- Turns the cutter of a milling machine at 60 to 5,000 rpm. Datum: the nose face; heights are with the quill raised.
- Tools: R8, mouth 31.75, taper 16.85 degrees, bore 24.13, 101.6 deep, key pin at 75, a set screw M3 x 6 put in from outside; drawbar 11.11 from above.
- Bearings: two 7207 (bore 35) at 34-51 and 91-108, with a spacer ring of 35.05 bore between them, clamped from above by a nut M35 x 1.5; one 6206 (bore 30) at 310-326. A cap of 48.2 bore surrounds the nose.
- Drive: a hub with six splines 23 x 28 x 6, working between 364 and 451. A feed worm with the same splines sits at 332-359. Both stay put while the spindle drops 127. Above them is a 29 bore.
- Loads: 84 N m; 1,500 N sideways, 80 below the nose.
- Oil mist; coolant at the nose.
- 300 a year.

Collets wear the taper and the hub slides on the splines, while the shaft between them must stay tough. Case-hardening steel gives both. The part is turned, gun drilled, splined and hardened; then the bearing seats and the taper are ground.

The R8 bore leaves a wall of only 5.4 mm inside the front bearing. There the cutter's force bends it most: 1,500 x 122 / 3,260 mm3 = 56 N/mm2. A nose of 47.6 fills the cap's bore to 0.3 mm a side, which keeps chips out.

Between the 7207s the shaft is relieved to 34, so the lower bearing slides freely there on its way from the upper seat to its own. The key pin's hole falls in this relief.

The splines run from 334 to 612. With the quill down, their top is at 485, still 34 above the hub. Below them a neck of 21.5, 7 long, gives an end mill room to run out; a hob of 50 would need 14, and cut into the seat of the 6206. The neck is the weakest place in torsion, at 84 N m / 1,760 mm3 = 48 N/mm2. A 12 mm bore passes the drawbar.

The part in CadQuery (millimetres):

```python
"""Spindle. Its axis is z, and z = 0 lies 212 above the nose face."""

import math
import cadquery as cq

LEAD_IN = (0.5, 1.5)  # the cone that starts a fit: on the radius, and along the axis

BEARINGS = {7207: (35, 72, 17)}

NOSE_Z = -212
NOSE_D = 47.6
SPINDLE_TOP = 400
R8_MOUTH = 31.75
R8_TAPER = 16.85
R8_BORE = 24.13
R8_LENGTH = 101.6
NOSE_BEARINGS, SPACER_L, TAIL_BEARING = -178, 40, 98
NOSE_STACK = NOSE_BEARINGS + SPACER_L + 2 * BEARINGS[7207][2]
SPINDLE_RELIEF = (NOSE_BEARINGS + BEARINGS[7207][2] + 3, NOSE_STACK - BEARINGS[7207][2] - 3)  # between the seats; 3 of each centre the spacer
SPLINE, SPLINE_ROOT, SPLINE_NECK = (23, 28, 6), 22, (TAIL_BEARING + 17, TAIL_BEARING + 24)  # ISO 14, six splines
SPINDLE_BORE = 12
COLLET_PIN_D = 3


def spindle_blank():
    throat = (R8_MOUTH - R8_BORE) / 2 / math.tan(math.radians(R8_TAPER / 2))
    step, length = LEAD_IN
    blank = (
        cq.Workplane("XZ")
        .polyline([
            (SPINDLE_BORE / 2, NOSE_Z),
            (NOSE_D / 2, NOSE_Z),
            (NOSE_D / 2, NOSE_BEARINGS - 2),
            (44 / 2, NOSE_BEARINGS - 2),
            (44 / 2, NOSE_BEARINGS),
            (35 / 2, NOSE_BEARINGS),
            (35 / 2, SPINDLE_RELIEF[0]),
            (35 / 2 - step, SPINDLE_RELIEF[0] + length),
            (35 / 2 - step, SPINDLE_RELIEF[1] - length),
            (35 / 2, SPINDLE_RELIEF[1]),
            (35 / 2, NOSE_STACK + 14 - length),
            (35 / 2 - step, NOSE_STACK + 14),
            (33 / 2, NOSE_STACK + 14),
            (33 / 2, TAIL_BEARING),
            (30 / 2, TAIL_BEARING),
            (30 / 2, SPLINE_NECK[0] - length),
            (30 / 2 - step, SPLINE_NECK[0]),
            ((SPLINE_ROOT - 0.5) / 2, SPLINE_NECK[0]),
            ((SPLINE_ROOT - 0.5) / 2, SPLINE_NECK[1]),
            (SPLINE[1] / 2, SPLINE_NECK[1]),
            (SPLINE[1] / 2, SPINDLE_TOP - length),
            (SPLINE[1] / 2 - step, SPINDLE_TOP),
            (SPINDLE_BORE / 2, SPINDLE_TOP),
        ])
        .close()
        .revolve(360, (0, 0), (0, 1))
    )
    socket = (
        cq.Workplane("XZ")
        .polyline([
            (0, NOSE_Z),
            (R8_MOUTH / 2, NOSE_Z),
            (R8_BORE / 2, NOSE_Z + throat),
            (R8_BORE / 2, NOSE_Z + R8_LENGTH + 4),
            (0, NOSE_Z + R8_LENGTH + 4),
        ])
        .close()
        .revolve(360, (0, 0), (0, 1))
    )
    return blank.cut(socket)


def spline_gap():
    """The section of the gap on +x: half the width of its floor, and its flanks at 30 degrees."""
    floor = SPLINE_ROOT / 2 * math.tan(math.radians(30)) - SPLINE[2] / 2 / math.cos(math.radians(30))
    return [(SPLINE_ROOT / 2 + h, s * (floor + h * math.tan(math.radians(30)))) for s, h in ((-1, 0), (-1, 4), (1, 4), (1, 0))]


spindle = spindle_blank()

gap = cq.Workplane("XY", origin=(0, 0, SPLINE_NECK[1])).polyline(spline_gap()).close().extrude(SPINDLE_TOP)
for k in range(6):
    spindle = spindle.cut(gap.rotate((0, 0, 0), (0, 0, 1), 60 * k))

collet_pin = (
    cq.Workplane("YZ", origin=(R8_BORE / 2 + 4.8 - 6, 0, NOSE_Z + 75))
    .circle(COLLET_PIN_D / 2)
    .extrude(7)
)
spindle = spindle.cut(collet_pin)

result = spindle
```
